A driverless truck's steered drive wheel hangs from this part, which also carries the steering motor, an angle encoder and a hydraulic pack. The datum is the steering axis, with x across and y rearward. It rests on two upright plates, 15.9 thick, with inner faces at x = ±225, from y = -135 to 205. A bulkhead stands at y = 205 and a side wall at x = -428.7. A slewing bearing of 295 outside diameter hangs below, with eight M10 threads on a 135 radius; its inner ring, 227 across, must turn freely. Motor and encoder have 64 mm pilots and M6 screws on a 72 mm square. Their 60 mm pinions mesh with a ring gear at 183 mm centres. The pack, centred at x = -330, y = 30, has a tank 140 x 220 hanging below and M8 screws at 168 x 190; it must come out forwards. The wheel pushes up with 15 kN. Build rate: 60 a year.

Gear centres matter most here. If the part were welded in, heat would move the seats, so it is a loose S355 plate, 15.9 mm thick, held down by eight M8 screws. It is laser-cut, then clamped flat on the mill. One set-up cuts the bearing's recess, 295.08 mm wide and 3 mm deep, and both 64.03 mm pilot bores at ±183 mm. The pinions pass through these bores, so each unit goes in from above with its pinion on.

A 236 mm hole clears the turning ring and lets cables through. It leaves only 122 mm of plate on the centreline, but the bearing's outer ring is bolted across that gap and stiffens it.

On the pack's side the plate reaches to 2 mm from the side wall. The tank's cut-out is open at the front edge, so the pack slides out once its screws, hose and leads are undone and it is lifted 25 mm, over the heads of the plate's front M8 screws and the top of the truck's skirt. Three 30 mm holes take the hose and leads.

The model, in FreeCAD:

```python
"""Bridge. The steering axis stands at x = 0, y = 225 here; z = 0 is the plate's underside."""

import math
import FreeCAD as App
import Part
from FreeCAD import Vector

T6 = 6.35
T16 = 15.88
HALF = 435  # half the width of the truck's body
WALL_IN = HALF - T6
BULK_Y = 430
CHEEK_X = 225
CHEEK_Y = 90
CHEEK_SCREWS_Y = (108, 130, 384, 408)
CHEEK_OUT, BRIDGE_GAP = CHEEK_X + T16, 2  # the bridge is bolted on the cheeks and stands clear of the walls
STEER_Y = 225
RING_TEETH = 104
STEER_TEETH = 18
RING_MODULE = 3
SLEW = (160, 295, 35)
SLEW_PITCH = 228
SLEW_OUTER_R = 135
SLEW_BOLTS = 8
SLEW_SEAT = (SLEW[1] + 0.08, 3)
STEER_X = RING_MODULE * (RING_TEETH + STEER_TEETH) / 2
STEER_PILOT = 64
STEER_HOLES = (72, 72)
PACK_AT = (-330, 255)
PACK_HOLES = (168, 190)
TANK = (140, 220, 320)
HOSE_AT = (-300, 390)
BRIDGE_WAYS = [HOSE_AT, (-170, 400), (170, 400)]
SMALL_WAY_D = 30
CLEAR = {3: 3.4, 4: 4.5, 5: 5.5, 6: 6.6, 8: 9, 10: 11, 12: 13.5, 16: 17.5}
SIDES = (1, -1)


def polar(radius, degrees):
    return radius * math.cos(math.radians(degrees)), radius * math.sin(math.radians(degrees))


def grid(pitch, middle=(0, 0)):
    return sorted({(middle[0] + a * pitch[0] / 2, middle[1] + b * pitch[1] / 2) for a in SIDES for b in SIDES})


def circle_of(radius, count, middle=(0, 0)):
    return [(middle[0] + x, middle[1] + y) for x, y in (polar(radius, 360 * (k + 0.5) / count) for k in range(count))]


def outline(corners):
    points = [Vector(x, y, 0) for x, y in corners]
    return Part.Face(Part.makePolygon(points + points[:1]))


def span(x0, x1, y0, y1, radius):
    box = Part.makeBox(x1 - x0, y1 - y0, T16 + 2, Vector(x0, y0, -1))
    return box.makeFillet(radius, [e for e in box.Edges if e.BoundBox.ZLength > T16])


def holes(d, spots):
    return [Part.makeCylinder(d / 2, T16 + 2, Vector(x, y, -1)) for x, y in spots]


def seat(shape, d, depth, spot, lead):
    """Bores with a lead-in at the mouth."""
    at = Vector(spot[0], spot[1], 0)
    shape = shape.cut(Part.makeCylinder(d / 2, depth, at))
    return shape.cut(Part.makeCone(d / 2 + lead, d / 2, lead, at))


CHEEK_SCREWS = [(s * (CHEEK_X + T16 / 2), y) for s in SIDES for y in CHEEK_SCREWS_Y]
STEER_SEATS = [(s * STEER_X, STEER_Y) for s in SIDES]


def bridge_plate(pilot):
    edge, back, wall = CHEEK_OUT + 12, BULK_Y - BRIDGE_GAP, BRIDGE_GAP - WALL_IN
    plate = outline([(120, 70), (edge, CHEEK_Y), (edge, back), (wall, back), (wall, 140), (-edge, 140), (-edge, CHEEK_Y), (-120, 70)])
    plate = plate.extrude(Vector(0, 0, T16))
    cuts = holes(CLEAR[8], CHEEK_SCREWS)
    cuts += holes(SLEW_PITCH + 8, [(0, STEER_Y)])
    cuts += holes(CLEAR[10], circle_of(SLEW_OUTER_R, SLEW_BOLTS, (0, STEER_Y)))
    cuts += holes(pilot, STEER_SEATS)
    cuts += holes(6, [spot for middle in STEER_SEATS for spot in grid(STEER_HOLES, middle)])
    cuts.append(span(PACK_AT[0] - TANK[0] / 2 - 2, PACK_AT[0] + TANK[0] / 2 + 2, 0, PACK_AT[1] + TANK[1] / 2 + 2, 12))  # the pack slides out to the front
    cuts += holes(8, grid(PACK_HOLES, PACK_AT))
    cuts += holes(SMALL_WAY_D, BRIDGE_WAYS)
    return plate.cut(cuts)


bridge = bridge_plate(STEER_PILOT + 0.03)
bridge = seat(bridge, SLEW_SEAT[0], SLEW_SEAT[1], (0, STEER_Y), 0.5)

result = bridge.removeSplitter()
Part.show(result)
```
